Between a clip-on rangefinder and the foot that slides into the camera's shoe, a spacer has to pass up through the 12.5 mm gap between the shoe's lips. Below, it stands in a groove 8 mm wide and 0.5 mm deep in the foot; 4.5 mm above the groove's floor it meets a flat on the housing, 12.8 mm from front to back. Two M2 screws, 7 mm apart along the centreline, run up through it and clamp all three parts. A knock on the housing's long end tries to tip it sideways with 2.3 N·m, and pushing the accessory home puts 100 N on it from behind, 11.9 mm above the groove's floor. It is in plain view, and 10,000 are needed each year.

The screws carry the tension, so the spacer works mainly in compression and can be die-cast in zinc, parted at its sole, and painted like the housing.

Its sole is 7.5 mm wide and 1.2 mm high. It has 0.25 mm of room on each side of the groove, whose edges stop it from turning on the foot. Above it a neck tapers to 4.2 mm, with 1.5° of draft. The screw holes are cored, 2.4 mm at the top and 2.9 mm at the sole, so they need no drilling. About 0.8 to 0.9 mm of wall remains beside them.

The slim neck has a price. Its edge lies only 2.1 mm from the screws, so the sideways knock puts 2,275 / 2.1 / 2 = 540 N into each screw. That joint must be tested. A wider neck would ease it, with thicker walls round the cores.

The model, in CadQuery:

```python
"""Pedestal."""

from math import radians, tan
import cadquery as cq

SOLE_W, SOLE_T, NECK_W, PEDESTAL_H = 7.5, 1.2, 4.2, 4.5
FOOT_SCREW_SPAN = 7
PEDESTAL_HOLE = 2.4
DEPTH = 12.8
DRAFT = 1.5
CORE_DRAFT = 3

sole = cq.Workplane("XY").rect(SOLE_W, DEPTH).extrude(SOLE_T, taper=DRAFT)
neck = (
    cq.Workplane("XY")
    .rect(NECK_W + 2 * PEDESTAL_H * tan(radians(DRAFT)), DEPTH)
    .extrude(PEDESTAL_H, taper=DRAFT)
)
holes = (
    cq.Workplane("XY")
    .pushPoints([(0, -FOOT_SCREW_SPAN / 2), (0, FOOT_SCREW_SPAN / 2)])
    .circle(PEDESTAL_HOLE / 2 + PEDESTAL_H * tan(radians(CORE_DRAFT)))
    .extrude(PEDESTAL_H, taper=CORE_DRAFT)
)

result = sole.union(neck).cut(holes)
```
